An alternator needs its main winding: three phases with a neutral, 220 V from phase to neutral, 57 A, 50 Hz, with four poles of about 20 mWb each. The core is 260 mm long with a 200 mm bore and 36 slots; inside their liners the slots are 8.8 mm wide and run from radius 104 to a round bottom at 130.65. A thin auxiliary winding already takes the last 1.5 mm of eight slots, and its end turns take a ring between radii 129.15 and 131, from 8 to 14 mm beyond each core face. Beyond each core face there is 65 mm of room inside a casing of radius 160, cooling air must pass outside the end turns, and the rotor has to enter through the bore. Single-phase loads will be connected to the neutral.

Single-phase loads on a neutral make third-harmonic voltage a nuisance, so each coil spans slots 1 to 7. That is two thirds of a pole pitch, at which the third harmonic cancels. The winding factor is then 0.83, and 220 / (4.44 × 50 × 0.83 × 0.02) gives 60 turns a phase: 36 coils of five turns in two layers, connected in star.

Each turn is seven enamelled 1.4 mm copper wires in hand, 10.8 mm², which carries 57 A at 5.3 A/mm². Thin wires bend into the slots where one thick conductor would not. Ten conductors put 108 mm² of copper into about 226 mm² of slot, and leave room for enamel and the auxiliary coils. At this pitch the two layers in every slot belong to different phases, with up to 380 V between them, and with enamel alone a scratch from winding could short two phases. So a strip of 0.35 mm aramid paper lies between the layers of each slot. It is 276 mm long, to stand 8 mm out of the core at each end, and 12 mm wide, so that its edges turn up along the liner and no wire slips past. The same paper parts the phases in the end turns, and laps the strips' ends. A strip takes only 4 mm² of its slot.

The coils run straight for 14 mm out of the core before they turn. The end turns stop 58 mm from the core and lie between radii 104.5 and 136, clear of the bore and 24 mm inside the casing for air. Varnish bonds the whole.

The part in FreeCAD (millimetres):

```python
"""Stator winding. Three phases in star, four poles, ten conductors of 11 mm2 in a slot. Two layers; each coil spans slots 1 to 7, a pitch of 2/3 that cancels the third harmonic."""

import math
import FreeCAD as App
import Part
from FreeCAD import Vector

PX = Vector(1, 0, 0)
CORE_L = 260
OVERHANG = 58
END_TURNS_R = 136
SLOT_W = 9.5
SLOT_LINER_T = 0.35
SLOT_WEDGE_T = 2
POLES = 4
SLOT_COUNT = 36
SLOT_TOP = 102 + SLOT_WEDGE_T
SLOT_BOTTOM = 131
STRAIGHT = 14
COIL_SPAN = 6
AUXILIARY_DEPTH = 1.5
AUXILIARY_END = 6


def outline(*points):
    """A closed face through points (x, y); a third number rounds that corner."""
    spots, runs = [Vector(p[0], p[1], 0) for p in points], []
    for k, (p, spot) in enumerate(zip(points, spots)):
        back = (spots[k - 1] - spot).normalize()
        on = (spots[(k + 1) % len(spots)] - spot).normalize()
        r, half = p[2] if len(p) > 2 else 0, back.getAngle(on) / 2
        if r:
            middle = (back + on).normalize()
            runs.append([spot + back * (r / math.tan(half)),
                         spot + middle * (r / math.sin(half) - r),
                         spot + on * (r / math.tan(half))])
        else:
            runs.append([spot])
    edges = []
    for a, b in zip(runs, runs[1:] + runs[:1]):
        if len(a) == 3:
            edges.append(Part.Arc(*a).toShape())
        edges.append(Part.LineSegment(a[-1], b[0]).toShape())
    return Part.Face(Part.Wire(edges))


def around(shape, count, start=0):
    return [shape.rotated(Vector(0, 0, 0), PX, start + k * 360 / count) for k in range(count)]


def slot():
    """The lined space of the slot on +Y, with its round bottom, from end turns to end turns."""
    half, bottom = SLOT_W / 2 - SLOT_LINER_T, SLOT_BOTTOM - SLOT_LINER_T
    a = Vector(-STRAIGHT, SLOT_TOP, -half)
    b = Vector(-STRAIGHT, bottom - half, -half)
    c = Vector(-STRAIGHT, bottom, 0)
    d = Vector(-STRAIGHT, bottom - half, half)
    e = Vector(-STRAIGHT, SLOT_TOP, half)
    wire = Part.Wire([
        Part.LineSegment(a, b).toShape(),
        Part.Arc(b, c, d).toShape(),
        Part.LineSegment(d, e).toShape(),
        Part.LineSegment(e, a).toShape(),
    ])
    return Part.Face(wire).extrude(PX * (CORE_L + 2 * STRAIGHT))


def make_auxiliary_winding():
    """Feeds the regulator with 61 V: a coil of four turns to each pole, in series, laid in an aramid wrap under the coils of phase L1."""
    eye = SLOT_BOTTOM - SLOT_LINER_T - AUXILIARY_DEPTH
    parts = []
    for start in (-STRAIGHT, CORE_L + STRAIGHT - AUXILIARY_END):
        parts.append(Part.makeCylinder(SLOT_BOTTOM, AUXILIARY_END, Vector(start, 0, 0), PX))
    for side in (0, COIL_SPAN):
        parts += around(slot(), POLES, side * 360 / SLOT_COUNT)
    bore = Part.makeCylinder(eye, CORE_L + 2 * STRAIGHT + 2, Vector(-STRAIGHT - 1, 0, 0), PX)
    # Half a slot pitch keeps the seam of the bore between two slots
    bore = bore.rotated(Vector(0, 0, 0), PX, 180 / SLOT_COUNT)
    return parts[0].multiFuse(parts[1:]).cut(bore)


# Copper, enamel and the aramid paper between layers and phases are drawn as one solid
eye = SLOT_TOP + 0.5
end_turns = []
for near, far in ((-STRAIGHT, -OVERHANG), (CORE_L + STRAIGHT, CORE_L + OVERHANG)):
    profile = outline((near, eye), (near, END_TURNS_R, 4), (far, END_TURNS_R, 12), (far, eye + 2, 12))
    end_turns.append(profile.revolve(Vector(0, 0, 0), PX, 360))

conductors = around(slot(), SLOT_COUNT)
winding = end_turns[0].multiFuse(end_turns[1:] + conductors)
winding = winding.cut(make_auxiliary_winding())

result = winding
Part.show(result)
```
